Two air streams, each up to 7 bar and set separately, run to the front of a spray gun, one inside the other. A sleeve must keep them apart between the nozzle and the head.
- Datum: rear face of the nozzle's flange; distances run rearward.
- Nozzle: round boss, 18.6 mm across, from 0 to 3 mm, with a 0.4 mm chamfer at its rear end. Air holes in it reach out to 17.2 mm across and must stay open.
- Head: 20 mm bore, starting at 7 mm with a 0.5 mm chamfer; floor at 11.5 mm, where air enters.
- The sleeve comes and goes with the nozzle, which screws in, so it turns and slides in the head's bore.
- Nozzle and head may sit a few tenths of a millimetre off their nominal distance.
- Paint thinner reaches it in cleaning.
- 2,000 pieces a year.

Sealing by diameter at both ends means that the distance between nozzle and head does not matter. That asks for a soft, springy piece that bears thinner, so it is moulded in HDPE, with 1° of draft on its walls.

The front bore is 18.0 mm, 0.6 mm under the boss, and grips it over nearly 3 mm. The boss's chamfer leads it on. The rear edge is 20.6 mm across, 0.6 mm over the head's bore. There the wall is only 0.8 mm thick, so it yields when pushed in and keeps pressing outward. A 0.4 mm chamfer leads it past the bore's edge.

The sleeve is 9.7 mm long. It reaches 2.7 mm into the head's bore and stops 1.8 mm short of the floor, so air can enter and the sleeve never bottoms. Behind the grip the inside widens to 18.8 mm and more, clear of the air holes.

The model, in CadQuery:

```python
"""Separator.

Its Z runs rearward from the rear face of the nozzle's flange. Names ending in _X are places in the gun,
rearward from the joint behind the head; NOZZLE_BACK and NOZZLE_BOSS_END count from the nozzle's tip.
"""

from math import radians, tan
import cadquery as cq

LIP_GRIP, SKIRT_WALL, SKIRT_LEAD = 0.6, 0.8, 0.4  # the polyethylene seals' skirts stay 0.3 to 0.9 oversize as moulded
ATOM_GALLERY_D = 20
ATOM_GALLERY_X = -24
DRAFT = 2 * tan(radians(1))  # on the diameter, for each millimetre
NOZZLE_X = -51.5
NOZZLE_BACK = 16
NOZZLE_BOSS_D, NOZZLE_BOSS_END = 18.6, 19  # carries the separator
SEPARATOR_X, SEPARATOR_GAP, SEPARATOR_SKIRT = NOZZLE_X + NOZZLE_BACK, 1.8, 4.5
SEPARATOR_LENGTH, SEPARATOR_HUB = ATOM_GALLERY_X - SEPARATOR_GAP - SEPARATOR_X, NOZZLE_BOSS_END - NOZZLE_BACK
SEPARATOR_BORE, SEPARATOR_LIP_D = NOZZLE_BOSS_D - LIP_GRIP, ATOM_GALLERY_D + LIP_GRIP
SEPARATOR_D, SEPARATOR_LIP_BORE = SEPARATOR_LIP_D + DRAFT * SEPARATOR_LENGTH, SEPARATOR_LIP_D - 2 * SKIRT_WALL
SEPARATOR_OUTSIDE = [(SEPARATOR_D, 0), (SEPARATOR_LIP_D, SEPARATOR_LENGTH)]
SEPARATOR_INSIDE = [(SEPARATOR_BORE, 0), (SEPARATOR_BORE + DRAFT * SEPARATOR_HUB, SEPARATOR_HUB),
                    (SEPARATOR_LIP_BORE - DRAFT * SEPARATOR_SKIRT, SEPARATOR_LENGTH - SEPARATOR_SKIRT), (SEPARATOR_LIP_BORE, SEPARATOR_LENGTH)]


def section(outline):
    """The half section between an outline and its axis."""
    points = [(0, outline[0][1]), *[(d / 2, at) for d, at in outline], (0, outline[-1][1])]
    return cq.Workplane("XZ").polyline(points).close()


separator = section(SEPARATOR_OUTSIDE).revolve(360, (0, 0, 0), (0, 1, 0))
separator = separator.faces(">Z").edges().chamfer(SKIRT_LEAD)
separator = separator.cut(section(SEPARATOR_INSIDE).revolve(360, (0, 0, 0), (0, 1, 0)))

result = separator
```
